- The fixed core of a tiny outrunner motor: it joins stator and bearings to the craft. 240,000 a year.
- Heights are from the mounting face, angles from the lead exit.
- Mounting: three M1.4 screws on a 6.6 mm circle at 60, 180 and 300 degrees, ending 1.6 mm up. A lug of 1.5 mm inner radius stands on the outer side of each screw.
- Bearings: two bushings, 2.01 mm outside and 1.5 mm long, with 2.6 mm flanges. One flange bears on the mounting face, the other at height 5.6, within 0.03 mm. Interference must not exceed 0.01 mm, or the bores close.
- Stator: 2.85 mm bore, 2.0 mm high, underside at 3.2; glued.
- Lead tab: ring of 3.64 mm bore and 5 mm outside, underside at 1.7.
- Loads: 0.29 N lift, 1.4 mN m, and crash knocks. Air-cooled, indoors.

Bearings and stator must share one axis, so the part is turned, with tube, neck and bore in one chucking. Milling then cuts the lobes and the three threads are tapped. Aluminium 6061-T6 is light, cuts cleanly and carries heat away from the stator; anodising protects it.

The tube is 2.8 mm outside, leaving 0.025 mm all round for glue in the stator. With the 2.0 mm bore its wall is 0.4 mm. The bore is held to H6 because the bushings tolerate so little squeeze, and 0.1 mm chamfers lead them in.

Two steps set the heights: 4.4 mm diameter up to 1.7 for the lead tab, and 3.6 mm up to 3.2 for the stator.

The flange is 1.4 mm thick, one screw diameter of thread. Between the lobes it shrinks to a 2.4 mm radius to save mass. Lobes of 1.3 mm radius leave 0.6 mm of metal round each thread and clear the lugs by 0.2 mm.

CAD program (build123d, mm):

```python
"""Motor base."""

from build123d import *

UP = (Align.CENTER, Align.CENTER, Align.MIN)
BOLT_R = 6.6 / 2  # whoop motor pattern: 3 x M1.4 on a 6.6 circle
FLANGE_T, FLANGE_LOBE_R, FLANGE_WAIST_R, FLANGE_BLEND_R = 1.4, 1.3, 2.4, 2.2
MOTOR_THREAD = 1.4
TAB_SEAT_D, NECK_D, TUBE_D, TUBE_BORE, TUBE_TOP, LEAD_IN = 4.4, 3.6, 2.8, 2, 5.6, 0.1
STATOR_Z = 3.2
TAB_Z = 1.7


def base_outline():
    with BuildSketch(mode=Mode.PRIVATE) as outline:
        Circle(FLANGE_WAIST_R)
        with PolarLocations(BOLT_R / 2, 3, 60):
            SlotCenterToCenter(BOLT_R, 2 * FLANGE_LOBE_R)
        fillet([v for v in outline.vertices() if abs(Vector(v).length - FLANGE_WAIST_R) < 0.01 and v.Y and abs(v.Y) > 0.01], FLANGE_BLEND_R)
    return outline.sketch


with BuildPart() as base:
    extrude(base_outline(), FLANGE_T)
    Cylinder(TAB_SEAT_D / 2, TAB_Z, align=UP)
    Cylinder(NECK_D / 2, STATOR_Z, align=UP)
    Cylinder(TUBE_D / 2, TUBE_TOP, align=UP)
    Hole(TUBE_BORE / 2)
    chamfer(base.edges().group_by(Axis.Z)[-1], LEAD_IN)
    chamfer(base.edges().filter_by(GeomType.CIRCLE).group_by(Axis.Z)[0].sort_by(SortBy.RADIUS)[0], LEAD_IN)
    with PolarLocations(BOLT_R, 3, 60):
        Hole(MOTOR_THREAD / 2)

result = base.part
```
